A bent S355 strap, 56 mm wide and 3.04 mm thick, links a track robot's beam to the outer end of a drum's axle; this part stiffens each long edge of it. From the axle's centre in the track's middle plane, the strap's mid-line runs through these points (toward the beam, outward): 225, 61.5; 139, 61.5; 101, 92; 40, 92; 23, 75; 23, 31.5; −45, 31.5 mm. The beam's face is 60 mm out. The turning drum has a boss of 30 mm radius reaching 27 mm out, and paddles between 84 and 102 mm radius reaching 34 mm. Track tension pushes the axle toward the beam with 1.05 kN, and 1.6 kN in a hard reverse turn. Hands and mud get at it. 2,400 a year.

The push enters 31.5 mm out, but the strap detours to 92 mm, so 1.05 kN bends it with about 64 N·m. The strap alone would see over 700 MPa. It needs depth in the plane of its bends, which a flat flange cut to that shape gives without another fold.

Each flange is 2.28 mm S355, 17 mm deep along the outer run. With two of them the section works at about 240 MPa. The 1.6 kN peak would bring it to yield if the strap carried everything; the clamped axle end should relieve it, and a load test must show that.

Most of the depth lies inside the bend. Outside, an edge of 2.5 mm stands past the strap for the weld. Near the axle the flange keeps 2 mm off the drum's boss. It is deburred for hands and all its corners are rounded. The two at each end would catch a hand if they were square; they have a 2 mm radius, which fits the end edges of 4.5 and 7 mm. It is coated with the bracket.

CAD program (build123d, mm):

```python
"""Bracket flange. The drum's axle lies at x = 397, and x falls toward the beam; y is the distance outward from the track's middle plane."""

from build123d import *

WALL = 2.28
PADDLE_S = 34
BEAM_S = 60
BRACKET_X, BRACKET_KNEE, BRACKET_FLARE, BRACKET_S, BRACKET_CORNER, BRACKET_WALL, BRACKET_END = 172, 258, 296, 92, 357, 374, 442
AXLE_S = 30
BRACKET_LIP = 13


def outline(points, plane=Plane.XY):
    """A closed outline; a third number is that corner's radius."""
    with BuildSketch(plane) as sketch:
        with BuildLine():
            Polyline(*[p[:2] for p in points], close=True)
        make_face()
        for x, y, radius in (p for p in points if len(p) > 2):
            fillet(sketch.vertices().sort_by_distance((x, y, 0))[0], radius)
    return sketch.sketch


out, corner = BRACKET_S + 4, BRACKET_S - BRACKET_WALL + BRACKET_CORNER
with BuildPart() as flange:
    extrude(outline([(BRACKET_X, BEAM_S + 0.5, 2), (BRACKET_X, BEAM_S + 5, 2), (BRACKET_FLARE - 1, out, 20), (BRACKET_CORNER + 2, out, 8),
                     (BRACKET_WALL + 4, corner + 2, 8), (BRACKET_WALL + 4, AXLE_S + 14, 8), (BRACKET_END - 10, AXLE_S + 6, 2), (BRACKET_END - 10, AXLE_S - 1, 2),
                     (BRACKET_WALL - 1, AXLE_S - 1, 3), (BRACKET_WALL - BRACKET_LIP, PADDLE_S + 16, 8),
                     (BRACKET_WALL - BRACKET_LIP, BRACKET_S - BRACKET_LIP, 20), (BRACKET_FLARE + 5, BRACKET_S - BRACKET_LIP, 20),
                     (BRACKET_KNEE + 15, BEAM_S + 0.5, 10)]), amount=WALL, dir=(0, 0, 1))

result = flange.part
```
